This bracket joins the front right landing leg of a 52 kg spraying drone to the frame's side beam. Datum: the centre of the bolt pattern, on the beam's inner face.

- Beam: 20 mm thick, climbing aft at 13°, lower edge 31 mm below the datum. Four M5 bolts pass through it on a 48 x 32 mm rectangle, turned 7° with its aft end down.
- Cables cross the beam at the datum through a 34 mm window, which stays open.
- Leg: round, 22 mm. Its top centre is 31 mm outward, 1.5 mm aft and 52 mm down. From there it runs down, leaning 7° outward and 10° forward.
- A separate cap clamps the leg from outside over 56 mm, with two M5 screws that pass through the leg 13 and 43 mm from its top.
- Hard landing: 505 N upward at the foot, 84 mm outward, 21 mm forward and 494 mm down.
- Room inward of the beam: 25 mm, but only 20.7 mm at the edge of the belly shell, 32 mm forward and 51 mm down.
- Wet, with farm chemicals. 20,000 a year.

The leg is skew to the beam in two directions, and at 20,000 a year a die casting makes that angle for nothing. I choose A380, painted against the chemicals.

The landing load turns the bracket about the beam's lower edge with 505 N x 84 mm = 42 N m. The upper bolts sit some 46 mm above that edge, so each pulls about 460 N. To carry this moment up from the leg, the bracket is a pan 21 mm deep, with a 4.5 mm web against the beam and a rim about 4 mm thick. At that depth the front rim would strike the edge of the belly shell by 0.3 mm, so it is lowered to 19 mm from 45 mm below the datum downward, which leaves a gap of 1.7 mm.

Below the beam the casting becomes a half saddle of 22 mm bore. It stops 0.5 mm short of the leg's centre plane, so that the cap clamps the tube before the halves meet. The two cap screws enter bosses tapped right through, with about 10 mm of thread in the upper and 13 mm in the lower, and with cored leads for the drill. The walls have 1.2° to 1.5° of draft, and the cable window is cast. Sharp inside corners where the rim and the saddle meet the web might tear as the metal shrinks or crack under hard landings. The saddle's root has a radius of 1.5 mm, and the web reaches 2 mm past the saddle's lower end to hold it. The rim's root has 1 mm all round, since two bolt heads stand only 1 mm from the rim. That is enough, as just below the beam this root lies within 1 mm of the neutral axis of bending.

The model, in CadQuery:

```python
"""Leg bracket front right."""

from math import acos, asin, atan2, cos, degrees, radians, sin, sqrt, tan
import cadquery as cq

MOTOR_X, MOTOR_Y = 1315 / 2, 1405 / 2
FRONT_Z = 500  # arm axis
ARM_REACH = 635  # from the middle of the socket to the motor
ARM_CANT = 5  # between tube and hinge plane: front arms fold downward
SOCKET_MID, PIVOT_OFFSET = 40, 27
FORK_BOLTS = [(y, z) for y in (-24, 24) for z in (-16, 16)]
CABLE_WINDOW = 34
BEAM_OUT = 150
BEAM_W = 20
BRACKET_T = 4.5
BRACKET_DEPTH = 21
BRACKET_HALF = 35.5
BRACKET_TOP = 29
LEG_D = 22
LEG_SPLAY = 7
TRACK = 428
LEG_TOP = (-205, 434)
LEG_RAKE = 10
LEG_GRIP = 56
LEG_SCREWS = [(13, 0), (43, 0)]


def turn(axis, angle):
    return cq.Location((0, 0, 0), axis, angle)


def point(place, *xyz):
    return (place * cq.Location(xyz)).toTuple()[0]


HINGE_LEAN = degrees(asin(sqrt(2) * sin(radians(ARM_CANT))))
ARM_BEARING = -degrees(atan2(cos(radians(HINGE_LEAN)), 1))
FIRST_PIVOT = point(
    cq.Location((MOTOR_X - ARM_REACH / sqrt(2), ARM_REACH / sqrt(2) - MOTOR_Y, FRONT_Z))
    * turn((1, 0, 0), -HINGE_LEAN)
    * turn((0, 0, 1), ARM_BEARING),
    -SOCKET_MID, PIVOT_OFFSET, 0,
)
LOOP = cq.Plane(
    origin=(TRACK / 2, 0, LEG_D / 2),
    xDir=(0, 1, 0),
    normal=(cos(radians(LEG_SPLAY)), 0, sin(radians(LEG_SPLAY))),
)

# On the leg's axis, in the bracket's frame: x down the leg, z outward.
leg = (
    cq.Location((BEAM_W - BEAM_OUT, -FIRST_PIVOT[1], -FIRST_PIVOT[2]))
    * cq.Location(LOOP)
    * cq.Location((*LEG_TOP, 0))
    * turn((0, 0, 1), -LEG_RAKE - 90)
)
leg_x = point(leg, 0, 0, 0)[0]
axis = cq.Plane(leg * cq.Location(cq.Plane.named("YZ")))


def seen(points, z=0):
    """Points on the leg as (y, z) of the bracket."""
    return [point(leg, x, y, z)[1:] for x, y in points]


def rect(x0, x1, y0, y1):
    return [(x0, y0), (x1, y0), (x1, y1), (x0, y1)]


def corners_of(points):
    """Each corner with the unit ways to its two neighbours."""
    spots = [cq.Vector(*p) for p in points]
    return [
        (b, (a - b).normalized(), (c - b).normalized())
        for a, b, c in zip(spots[-1:] + spots, spots, spots[1:] + spots[:1])
    ]


def inset(points, by):
    """The counterclockwise outline moved inward."""
    moved = [b + (u + v) * (by / v.cross(u).z) for b, u, v in corners_of(points)]
    return [(m.x, m.y) for m in moved]


def outline(points, x, r=0):
    """The edges of a polygon with corners of radius r, in the YZ plane at x."""
    turns = []
    for b, u, v in corners_of(points):
        half = acos(u.dot(v)) / 2
        spots = [b]
        if r:
            spots = [
                b + u * (r / tan(half)),
                b + (u + v).normalized() * (r / sin(half) - r),
                b + v * (r / tan(half)),
            ]
        turns.append([cq.Vector(x, s.x, s.y) for s in spots])
    edges = []
    for here, following in zip(turns, turns[1:] + turns[:1]):
        if r:
            edges.append(cq.Edge.makeThreePointArc(*here))
        edges.append(cq.Edge.makeLine(here[-1], following[0]))
    return edges


def side_between(a, b):
    if a.geomType() == "LINE":
        corners = [a.startPoint(), a.endPoint(), b.endPoint(), b.startPoint()]
        return cq.Face.makeFromWires(cq.Wire.makePolygon(corners, close=True))
    return cq.Face.makeRuledSurface(a, b)


def pad(points, x0, x1, draft, r=0):
    """A prism from x0 to x1 that narrows by its draft; corners keep their radii."""
    low = outline(points, x0, r)
    high = outline(inset(points, abs(x1 - x0) * tan(radians(draft))), x1, r)
    ends = [cq.Face.makeFromWires(cq.Wire.assembleEdges(rim)) for rim in (low, high)]
    sides = [side_between(a, b) for a, b in zip(low, high)]
    return cq.Workplane(obj=cq.Solid.makeSolid(cq.Shell.makeShell(ends + sides)))


def peg(spots, d, x0, x1, draft):
    """Round pegs from x0 to x1 that narrow by their draft."""
    length = abs(x1 - x0)
    way = cq.Vector(1 if x1 > x0 else -1, 0, 0)
    cones = [
        cq.Solid.makeCone(d / 2, d / 2 - length * tan(radians(draft)), length, cq.Vector(x0, y, z), way)
        for y, z in spots
    ]
    return cq.Workplane(obj=cq.Compound.makeCompound(cones))


def above_leg(z0):
    """All that lies outward of z0 on the leg."""
    return cq.Workplane(cq.Plane(leg)).workplane(offset=z0).rect(180, 180).extrude(50 - z0)


def along_leg(d):
    return cq.Workplane(axis).workplane(offset=-20).circle(d / 2).extrude(100)


rim = [
    (BRACKET_HALF, -BRACKET_TOP),
    (BRACKET_HALF, BRACKET_TOP),
    (-BRACKET_HALF, BRACKET_TOP),
    (-BRACKET_HALF, -BRACKET_TOP),
    *seen([(LEG_GRIP + 2, -16.5), (LEG_GRIP + 2, 16.5)]),
]

# its rim carries the leg's sideways moment up to the bolts
pan = pad(rim, 0, -BRACKET_DEPTH, 1.2, 5).cut(
    pad(inset(rim, 4), -BRACKET_DEPTH, -BRACKET_T, 1.5, 3)
)
# root of the rim, clear of the bolt heads
pan = pan.edges().filter(lambda e: abs(e.Center().x + BRACKET_T) < 0.01).fillet(1)
pan = pan.cut(
    cq.Workplane("XZ")
    .polyline([(-BRACKET_DEPTH, -62), (-BRACKET_T - 1, -114), (-30, -114), (-30, -62)])
    .close()
    .extrude(90, both=True)
)
# the front rim clears the belly shell
pan = pan.cut(
    cq.Workplane("XZ")
    .polyline([(-BRACKET_DEPTH, -41), (-19, -45), (-19, -70), (-30, -70), (-30, -41)])
    .close()
    .extrude(90)
)

room = (
    # begins above the rim's root, to leave no lip of it
    pad(seen(rect(3, LEG_GRIP - 4, -12.7, 12.7)), -BRACKET_T - 2, 40, 1.5, 3)
    .cut(above_leg(-5))
    .cut(along_leg(LEG_D + 6))
    .cut(peg(seen(LEG_SCREWS, -17), 10, leg_x - 19, 40, -1.5))
    .cut(pad(seen(rect(LEG_SCREWS[1][0], LEG_GRIP + 4, -3.5, 3.5), -17), leg_x - 18, 40, -1.5))
)

bracket = (
    pad(seen(rect(0, LEG_GRIP, -15.3, 15.3)), 0, 45, 1.2, 3)
    .cut(above_leg(-0.5))
    .cut(along_leg(LEG_D))
    .union(pan)
)
web = max(
    (f for f in bracket.faces("|X").vals() if abs(f.Center().x) < 0.01),
    key=lambda f: f.Area(),
)
# root of the saddle
bracket = bracket.newObject([e for foot in web.innerWires() for e in foot.Edges()]).fillet(1.5)
bracket = bracket.cut(room)
bracket = bracket.cut(peg([(0, 0)], CABLE_WINDOW, 0, -BRACKET_T, -20))
bolts = [point(turn((0, 0, 1), -HINGE_LEAN), y, z, 0)[:2] for y, z in FORK_BOLTS]
bracket = bracket.cut(peg(bolts, 5.3, -BRACKET_T, 0, -3))
for x, _ in LEG_SCREWS:  # cored leads for the drill
    mouth = point(leg, x, 0, -10)[0]
    bracket = bracket.cut(peg(seen([(x, 0)], -16), 3, mouth, mouth - 10, 1.5))

# M5 tapped holes for the leg's screws
drill = (
    cq.Workplane("XZ")
    .polyline([(0, 0), (2.5, 0), (2.5, -16.5), (2.1, -16.5), (2.1, -19), (0, -19 - 0.6 * 2.1)])
    .close()
    .revolve(360, (0, 0, 0), (0, 1, 0))
    .val()
)
for x, y in LEG_SCREWS:
    bracket = bracket.cut(cq.Workplane(obj=drill.moved(leg * cq.Location((x, y, 0.5 - LEG_D / 2)))))

result = bracket.mirror("YZ")
```
